A 145 MHz antenna, 420 mm of flat spring wire 0.15 mm thick and 0.5 mm high on edge, is stowed as a flat coil on a satellite's top panel. Your part keeps the coil in place, and lets it slide up and out by itself when the lid opens.

Datum: coil centre, on the panel. The lid's underside is 1.3 mm up, and is solid all round only between radii of 12.6 and 14.9 mm. The wire takes no lasting bend down to 11.5 mm radius.

Two 1.3 mm solder pins stand at (23, −12.85) and (19, −12.85). The wire's hook is soldered round them, 0.7 to 1.2 mm above the panel, and from there the wire runs toward −x along y = −13.6. A panel screw's head, 3.8 mm across, is at (−7.8, 19.7).

The wire is live and pushes outward with an estimated 4.6 N. Vacuum, with soldering close by. Two a year.

The part touches a live antenna and sits beside soldered pins, so it should insulate and stand heat: phenolic laminate, milled from sheet. At two a year a mould is out of the question.

It is a ring 1.3 mm high, so that the lid closes on its rim and the coil cannot climb out. The bore is 14 mm in radius at the top, which leaves 0.9 mm of solid lid beyond it. Nearly five turns fit (420 / 88), and they build up to about 0.75 mm, so the innermost stays above the wire's 11.5 mm.

The wall leans out by 30 degrees from upright. The coil's outward push then also drives it upward once the lid has gone. That exit is still to be tried.

An arm fits over the two pins and locates the ring, which is glued down. A groove 1 mm wide and 0.6 mm deep leads the wire in at a tangent, and the arm's end is cut down to the same level for the hook. A lug with a 4 mm hole fits round the screw head.

The model, in FreeCAD:

```python
"""Wire dish. The top panel is its floor. Its rim is lapped until the shut door lies on it all round; the wire lies in a groove that is tangent to the coil."""

import math
import FreeCAD as App
import Part
from FreeCAD import Vector

HALF = 50
PANEL_SCREW = 35
SOLDER_PIN_HOLE = 1.4
LOW_HEAD = 1.3
DOOR_GAP = LOW_HEAD  # under the shut door
WIRE_SKEW = 15
WIRE_EYE_R = 0.75
WIRE_PIN_PITCH = 4
DISH_AT, DISH_R, DISH_RIM, DISH_SLOPE = (-22.4, 18), 14, 1.3, 30
DISH_LINE, DISH_ARM, DISH_STEP = -13.6, (-8, 23), 16  # the wire's line; the arm's ends, and where it is cut down for the hook
DISH_GROOVE, DISH_LUG = (1, 0.6), (7, 4)  # groove: width, depth; lug: outside, bore
DISH_PINS = [Vector(DISH_ARM[1] - k * WIRE_PIN_PITCH, DISH_LINE + WIRE_EYE_R, 0) for k in range(2)]


def slot(a, b, r):
    """A plate with round ends about a and b."""
    along = (b - a).normalize() * r
    side = Vector(-along.y, along.x, 0)
    outline = [
        Part.LineSegment(a - side, b - side),
        Part.Arc(b - side, b + along, b + side),
        Part.LineSegment(b + side, a + side),
        Part.Arc(a + side, a - along, a - side),
    ]
    return Part.Face(Part.Wire([c.toShape() for c in outline])).extrude(Vector(0, 0, DOOR_GAP))


DISH_PILOT = App.Rotation(Vector(0, 0, 1), -WIRE_SKEW).multVec(Vector(-PANEL_SCREW, PANEL_SCREW, 0) - Vector(*DISH_AT, 0))


def dish_blank():
    """A disc, with an arm that sits on the wire's two pins and a lug round a panel screw's head."""
    rim, (far, near), y = DISH_R + DISH_RIM, DISH_ARM, DISH_PINS[0].y
    arm = slot(Vector(far, y, 0), Vector(near, y, 0), rim + y + 0.2)
    lug = slot(Vector(0, 0, 0), DISH_PILOT, DISH_LUG[0] / 2)
    shape = Part.makeCylinder(rim, DOOR_GAP).fuse([arm, lug]).removeSplitter()
    corners = []
    for e in shape.Edges:
        c = e.CenterOfMass
        upright = e.BoundBox.ZLength > DOOR_GAP / 2
        if upright and abs(math.hypot(c.x, c.y) - rim) < 0.01 and abs(c.y) > 1:
            corners.append(e)
    return shape.makeFillet(1.6, corners)


width, depth = DISH_GROOVE
dish = dish_blank()
for places, d in ((DISH_PINS, SOLDER_PIN_HOLE), ([DISH_PILOT], DISH_LUG[1])):
    for place in places:
        dish = dish.cut(Part.makeCylinder(d / 2, DOOR_GAP, place))
dish = dish.cut(Part.makeCone(DISH_R - DOOR_GAP * math.tan(math.radians(DISH_SLOPE)), DISH_R, DOOR_GAP))
dish = dish.cut(Part.makeBox(2 * HALF, width, depth, Vector(-HALF, DISH_LINE - width / 2, DOOR_GAP - depth)))
dish = dish.cut(Part.makeBox(HALF - DISH_STEP, HALF, depth, Vector(DISH_STEP, -HALF, DOOR_GAP - depth)))

result = dish.removeSplitter()
Part.show(result)
```
